Operators read and press a panel on the side of a mast; you design the box behind it. The panel is 240 x 416 mm and 1.5 mm thick and sits flush in the box's open front. Four M5 screws hold it, 105.5 mm to either side of its centre and 194 mm above and below, in steel tabs to be welded inside the box. The tabs are 22 mm wide and 6.35 mm thick, with the thread 15 mm from the wall. Its switches reach 44 mm behind it. Measured from the box's centre, rearward and up positive, the mast offers a flat from -98 to 98, M5 nuts at -78 and 0, each at ±170, and a 25 mm cable hole at (-5, -110). A terminal block 24 mm high needs screws at (-57, 10) and (13, 10), into M4 nuts in the mast, and room for wires between it and the switches. A film reel travels past, so stay within 150 mm to the rear. Expect a 150 N slap on the stop button, at (0, -171). 300 a year.

The panel fixes the front, so the box measures 244 x 420 mm outside: panel, 1 mm of play and two 1.52 mm walls. Half of 244 keeps it 28 mm inside the rear limit.

Depth follows from what stacks up. Switches take 44 mm and the terminal block 24. At 90 mm outside, 87 mm remain between floor and panel, so 19 mm are left for wires.

It is a tray folded from one DC01 blank with four upturned walls. Their edges meet to a hairline at the corners, so a thin weld closes each one and grinds flush. The four tabs are parts of their own, welded inside the long walls 1.5 mm behind the front edge, so that the panel comes flush.

The 150 N reaches the mast through tabs, walls and floor. At worst the two lower tabs take it all, 75 N each, 15 mm from the wall: 1125 N mm. Over the 22 mm of the tab alone that is 1125 / (22 x 1.52² / 6) = 133 N/mm² in the wall, just under the 140 at which the softest DC01 yields. The floor overhangs the mast's flat by 24 mm on each side, but the load comes down only 7.5 mm outside the flat, so it bends the floor no more than the wall. So 1.52 mm sheet is enough.

The floor has four 5.5 mm holes for the mounting screws, two of 4.5 mm for the terminal block, whose screws also go into the mast, and the 25 mm cable hole. All are cut with the blank.

The model, in CadQuery:

```python
"""Control box, drawn on its back: x points rearward, y up, and z from the mast, at z = 0, to the panel."""

import cadquery as cq

GA16 = 1.52
CLEAR = {3: 3.4, 4: 4.5, 5: 5.5, 6: 6.6, 8: 9.0, 10: 11.0}
FOOT_EAR = 14
BOX_WIDTH = 244
BOX_HEIGHT = 420
BOX_DEPTH = 90
BOX_SCREWS = [(x, z) for x in (-78, 0) for z in (-170, 170)]
BOX_PORT, BOX_PORT_D, BOX_JUNCTION = (-5, -110), 25, (-22, 10)
JUNCTION_SIZE = (56, 26, 24)
UP = (True, True, False)


def folded(across, along, height, t):
    """A channel along y, open at the top; every bend has an inside radius of one thickness."""
    inside = (
        cq.Workplane("XY")
        .workplane(offset=t)
        .box(across - 2 * t, along, height - t, centered=UP)
        .edges("|Y and <Z")
        .fillet(t)
    )
    return (
        cq.Workplane("XY")
        .box(across, along, height, centered=UP)
        .edges("|Y and <Z")
        .fillet(2 * t)
        .cut(inside)
    )


def pan(length, width, height, t):
    """A folded tray on z = 0; its walls close the corners to a hairline."""
    side_walls = (
        cq.Workplane("XY")
        .workplane(offset=2 * t)
        .pushPoints([(s * (length - t) / 2, 0) for s in (-1, 1)])
        .box(t, width - 2 * 0.45, height - 2 * t, centered=UP)
    )
    end_walls = (
        cq.Workplane("XY")
        .workplane(offset=2 * t)
        .pushPoints([(0, s * (width - t) / 2) for s in (-1, 1)])
        .box(length - 2 * (t + 0.45), t, height - 2 * t, centered=UP)
    )
    return (
        folded(length, width - 4 * t, height, t)
        .union(folded(width, length - 4 * t, height, t).rotate((0, 0, 0), (0, 0, 1), 90))
        .union(side_walls)
        .union(end_walls)
    )


def ears(size, centre=(0, 0)):
    """The two screws of a unit that is held by an ear at each end."""
    return [(centre[0] + s * (size[0] + FOOT_EAR) / 2, centre[1]) for s in (-1, 1)]


box = pan(BOX_WIDTH, BOX_HEIGHT, BOX_DEPTH, GA16)
for points, d in (
    (BOX_SCREWS, CLEAR[5]),
    (ears(JUNCTION_SIZE, BOX_JUNCTION), CLEAR[4]),
    ([BOX_PORT], BOX_PORT_D),
):
    box = box.cut(cq.Workplane("XY").pushPoints(points).circle(d / 2).extrude(GA16))

result = box
```
